Under a tubular arm on each side of a seabed vehicle hangs a level bar for tools and finds. Two struts carry the bar; this is the one nearer the hull.

- Datum: the bar's axis. The bar is 51 mm in diameter.
- The host above is a round boss of 106 mm diameter, its axis parallel to the bar and 235 mm higher. Its outer end has a 2 mm chamfer, and lies 1 mm further from the hull than the point where the strut's axis meets the bar's.
- The strut leans 6° from the vertical, in the plane of both axes, with its top toward the hull.
- It is welded at both ends.
- Load: 20 kg of gear, shared with the other strut, and knocks on deck.
- Painted, in sea water down to 500 m, where the pressure is 5 MPa.
- Four a year.

Twenty kilograms is only 200 N, so strength does not choose the section. A mild steel tube of 48 mm with a 5 mm wall has 675 mm², which puts the stress from this load below 1 MPa. The sea does more: bar and boss shut the tube's ends, and 5 MPa outside puts 2 × 5 × 24² / (24² − 19²) = 27 MPa round its bore. Mild steel yields at 235 MPa. Both welds must run right round, or the sea gets in and rusts the bare bore. Its wall is thick enough to weld easily and to lose some metal to rust.

The tube is nearly as wide as the lower bar, so it sits across it like a saddle. Both ends are milled to the rounds they meet, with 0.1 mm of clearance on the radius and tilted by the 6° lean. At the boss's underside, 182 mm above the bar's axis, the lean has brought the strut 19 mm toward the hull. Its outer edge, 24 mm from its axis, still stands 4 mm past the boss's end. There the weld runs in the corner between the strut's edge and the boss's end face.

The blank is sawn 171 mm long, shorter than full saddles would need. It starts 16 mm above the bar's axis and stops 49 mm below the boss's. This cuts off the thin horns that a full saddle leaves at the sides, and the weld fills what is missing.

CAD program (CadQuery, mm):

```python
"""Inner strut. Origin on the bar's axis; z runs up along the strut, which leans 6 degrees from the vertical."""

from math import cos, radians, sin, sqrt
import cadquery as cq

CONE = dict(small=106, rear=(792, 390, 1050))
HANGER = dict(d=48, wall=5, bar=51, bar_z=815, splay=6)


def seat_height(bore, r):
    """Distance from the centre of a round of radius r at which it is as wide as the bore; here, where the tube's sides meet the boss."""
    return sqrt(r ** 2 - (bore / 2) ** 2)


def ring(d, bore, low, high):
    return cq.Workplane("XY", origin=(0, 0, low)).circle(d / 2).circle(bore / 2).extrude(high - low)


def cope(face, d):
    """The saddle for a round bar whose axis is the normal of a plane."""
    return cq.Workplane(face).circle(d / 2 + 0.1).extrude(200, both=True)


SPLAY = radians(HANGER["splay"])
HANGER_DROP = (CONE["rear"][2] - HANGER["bar_z"]) / cos(SPLAY)


def strut_ends(under):
    return 16, HANGER_DROP - round(seat_height(HANGER["d"], under / 2) + 1.3)


under = CONE["small"]

part = ring(HANGER["d"], HANGER["d"] - 2 * HANGER["wall"], *strut_ends(under))
for z, d in ((0, HANGER["bar"]), (HANGER_DROP, under)):
    face = cq.Plane(origin=(0, 0, z), xDir=(0, 1, 0), normal=(cos(SPLAY), 0, sin(SPLAY)))
    part = part.cut(cope(face, d))

result = part
```
